- Encloses a water jet at the end of a rescue buoy's leg, lets its water in, and carries nozzle and duct. 1,600 a year.
- Datum: jet exit plane, on the shaft's axis.
- Forward, it fits a round mount, 136 mm outside, whose aft rim is at x = 214. Six radial M4 threads lie at x = 219, every 60°, the first at the top. The leg's end face is at x = 230; from there a spigot, 137 mm outside, enters the collar, and the leg's full 146 mm begins at x = 235.8.
- Aft, nozzle and duct clamp a flange from x = 22 to 25. Their spigots are 96.3 mm outside, with four 2.9 mm screws on a 104 circle.
- Inside: duct lip 113 mm in diameter at x = 62.5; motor from x = 124 forward, widening to 60 mm in diameter.
- Flow: 14 litres/s, even if the uppermost quarter is out of the water. No opening over 5.5 mm.
- The nozzle pulls aft with 150 N. Expect knocks, sun and sea water.

Sun and sea water suggest ASA, and 1,600 a year pays for an injection mould. The housing is a cone with a 3.5 mm wall, widening from 118 mm at the tail to 146 mm at the collar. Core and cavity therefore part along the axis.

Four groups of eight slots let the water in. Each slot is 100 mm long and 4 to 4.4 mm wide, too narrow for a finger. Slots within a group are parallel, so one slide forms all eight. With one group dry, 24 slots leave about 9,600 mm², and 14 litres/s enters at 1.5 m/s. Shallow flutes lie between the groups; there the wall is thinner, down to 2 mm at x = 86.

The collar bears on the mount by six pads, one at each screw, and gives between them. The 6.1 mm holes take steel sleeves, so the screws don't clamp on plastic. In the tail flange, four crush ribs 0.4 mm high centre nozzle and duct.

The model, in CadQuery:

```python
"""Jet housing. Cone with four groups of intake slots, four flutes and a screwed collar.
It is drawn along z, which is the brief's x, from the same datum, with y up; the sizes' names and remarks keep the brief's x."""

import math
import cadquery as cq

LEG_D = 146
SEAM_X = 235  # where housing and leg meet
LEG_END_X = 230  # the leg's end face, which carries the mount
SPIGOT_D = 137  # enters the housing's collar
DRAFT = math.tan(math.radians(0.6))
RING_L = 22  # length of the nozzle's ring, aft of the housing
HOUSING_LINE = [(58.8, RING_L), (61.2, 72), (70, 203), (72.8, 219), (LEG_D / 2, SEAM_X)]  # radius, x
HOUSING_WALL, HOUSING_BLEND_R = 3.5, 60
TAIL_FLANGE_D, TAIL_FLANGE_T = 97.1, 3
TAIL_RIBS, TAIL_RIB_H, TAIL_RIB_R = 4, 0.4, 1  # crush ribs centre duct and nozzle
TAIL_PCD, TAIL_SCREWS = 104, 4
SLOT_GROUPS, SLOTS, SLOT_PITCH, SLOT_W = 4, 8, 8.2, 4.2
SLOT_FROM, SLOT_TO = 77, 177
FLUTE_W, FLUTE = 21, [(26, -0.25), (66, 1.2), (186, 3.4), (195, -0.6)]  # x, depth
FLUTE_BACK = [(76, -0.3), (186, 3), (199, -0.6)]  # the wall follows it inside
COLLAR_SCREWS, COLLAR_SCREW_X = 6, 219
COLLAR_PAD_W, COLLAR_PAD_H = 16, 0.4  # the collar bears on the mount with a pad at each screw, and gives between them
COLLAR_RECESS_D, COLLAR_SEAT_R = 11, 71
COLLAR_SLEEVE, COLLAR_HOLE_D, COLLAR_PLAY = (4.2, 6, 3), 6.1, 0.1  # each screw tightens on a steel sleeve, not on the plastic: bore, outside, length
MOUNT_L = 16
MOUNT_WEB = 6
MOUNT_D = 2 * (COLLAR_SEAT_R - COLLAR_SLEEVE[2])
MOUNT_X = LEG_END_X - MOUNT_WEB  # the web's wet face
CLEAR = {3: 3.4, 4: 4.5}  # ISO 273 medium


def housing_radius(x):
    (r0, x0), (r1, x1) = next(pair for pair in zip(HOUSING_LINE, HOUSING_LINE[1:]) if x <= pair[1][1])
    return r0 + (r1 - r0) * (x - x0) / (x1 - x0)


def collar_places():
    """The collar screws' seats, with z pointing out."""
    seat = cq.Location((COLLAR_SEAT_R, 0, COLLAR_SCREW_X), (0, 1, 0), 90)
    return [cq.Location((0, 0, 0), (0, 0, 1), 90 + 360 * k / COLLAR_SCREWS) * seat for k in range(COLLAR_SCREWS)]


def slot_blades():
    """One group of intake slots, as the blades of a slide that draws square to the jet's axis."""
    outline = cq.Sketch().rect(SLOT_W - 0.3, SLOT_TO - SLOT_FROM).vertices().fillet(1)
    blades = []
    for k in range(SLOTS):
        y = (k - (SLOTS - 1) / 2) * SLOT_PITCH
        tip = math.sqrt((housing_radius(SLOT_FROM) - HOUSING_WALL - 1) ** 2 - (abs(y) + SLOT_W / 2) ** 2)
        blade = (
            cq.Workplane("YZ", origin=(tip, y, (SLOT_FROM + SLOT_TO) / 2))
            .placeSketch(outline)
            .extrude(LEG_D / 2 + 5 - tip, taper=-1)
        )
        blades.append(blade.val())
    return cq.Compound.makeCompound(blades)


def flutes(rows, wall=0):
    """What scoops the flutes between the slot groups, a wall's thickness under the skin."""
    half = 0.65 * FLUTE_W
    sections = []
    for x, depth in rows:
        r = housing_radius(x) - wall
        floor, edge = r - depth, math.sqrt(r**2 - (FLUTE_W / 2) ** 2) - min(depth, 0)
        rise = (edge - floor) * (2 * half / FLUTE_W) ** 2
        section = (
            cq.Workplane("XY", origin=(0, 0, x))
            .bezier([(floor + rise, -half), (floor - rise, 0), (floor + rise, half)])
            .lineTo(r + half, half)
            .lineTo(r + half, -half)
            .close()
        )
        sections.append(section.val())
    scoop = cq.Solid.makeLoft(sections, True)
    return cq.Workplane("XY").polarArray(0, 45, 360, SLOT_GROUPS).eachpoint(lambda place: scoop.moved(place))


def housing_skin():
    """The housing's outside as one solid, with its four flutes and the collar screws' recesses."""
    outline = (
        cq.Sketch()
        .polygon([*HOUSING_LINE, (0, SEAM_X), (0, RING_L), HOUSING_LINE[0]])
        .vertices(cq.selectors.BoxSelector((1, RING_L + 1, -1), (LEG_D, SEAM_X - 1, 1)))
        .fillet(HOUSING_BLEND_R)
    )
    recess = cq.Solid.makeCone(COLLAR_RECESS_D / 2 - 1.3, COLLAR_RECESS_D / 2 + 1.3, 4)
    recesses = cq.Workplane("XY").pushPoints(collar_places()).eachpoint(lambda place: recess.moved(place))
    return (
        cq.Workplane("XZ")
        .placeSketch(outline)
        .revolve(360, (0, 0, 0), (0, 1, 0))
        .cut(flutes(FLUTE))
        .cut(recesses)
    )


def housing_room(wall=HOUSING_WALL):
    """The housing's inside: the collar's bore with its stop for the mount, the intake chamber, and the holes in the tail flange."""
    stop, flange, bore = MOUNT_X + MOUNT_WEB - MOUNT_L, RING_L + TAIL_FLANGE_T, (MOUNT_D + COLLAR_PLAY) / 2 + COLLAR_PAD_H
    inside = [(housing_radius(x) - wall, x) for x in (HOUSING_LINE[2][1], HOUSING_LINE[1][1], flange)]
    room = (
        cq.Workplane("XZ")
        .polyline([
            (0, SEAM_X),
            (SPIGOT_D / 2 + 1.5, SEAM_X),
            (bore + (MOUNT_L - 1) * DRAFT, LEG_END_X - 1),
            (bore, stop),
            (inside[0][0] + 0.15, stop),
            *inside,
            (TAIL_FLANGE_D / 2, flange),
            (TAIL_FLANGE_D / 2, RING_L),
            (0, RING_L),
        ])
        .close()
        .revolve(360, (0, 0, 0), (0, 1, 0))
    )

    pad_r, pad_back, half = bore - COLLAR_PAD_H, bore + HOUSING_WALL / 2, COLLAR_PAD_W / 2
    pad_edge = math.sqrt(pad_r**2 - half**2)
    pad = (
        cq.Workplane("XY", origin=(0, 0, stop))
        .moveTo(pad_edge, -half)
        .lineTo(pad_back, -half)
        .lineTo(pad_back, half)
        .lineTo(pad_edge, half)
        .threePointArc((pad_r, 0), (pad_edge, -half))
        .close()
        .extrude(MOUNT_L - 2, taper=math.degrees(DRAFT))
        .val()
    )
    pads = cq.Workplane("XY").polarArray(0, 90, 360, COLLAR_SCREWS).eachpoint(lambda place: pad.moved(place))

    tail = cq.Workplane("XY", origin=(0, 0, RING_L))
    ribs = (
        tail.polarArray(TAIL_FLANGE_D / 2 - TAIL_RIB_H + TAIL_RIB_R, 0, 360, TAIL_RIBS)
        .circle(TAIL_RIB_R)
        .extrude(TAIL_FLANGE_T, combine=False)
    )
    screws = (
        tail.polarArray(TAIL_PCD / 2, 45, 360, TAIL_SCREWS)
        .circle(CLEAR[3] / 2)
        .extrude(TAIL_FLANGE_T, combine=False)
    )
    return room.cut(flutes(FLUTE_BACK, wall)).cut(pads).cut(ribs).union(screws)


skin, room, blades = housing_skin(), housing_room(), slot_blades()
hole = cq.Workplane("XY").circle(COLLAR_HOLE_D / 2).extrude(-HOUSING_WALL).val()
holes = cq.Workplane("XY").pushPoints(collar_places()).eachpoint(lambda place: hole.moved(place))
slots = cq.Workplane("XY").polarArray(0, 0, 360, SLOT_GROUPS).eachpoint(lambda place: blades.moved(place))

result = skin.cut(room).cut(holes).cut(slots, clean=False)
```
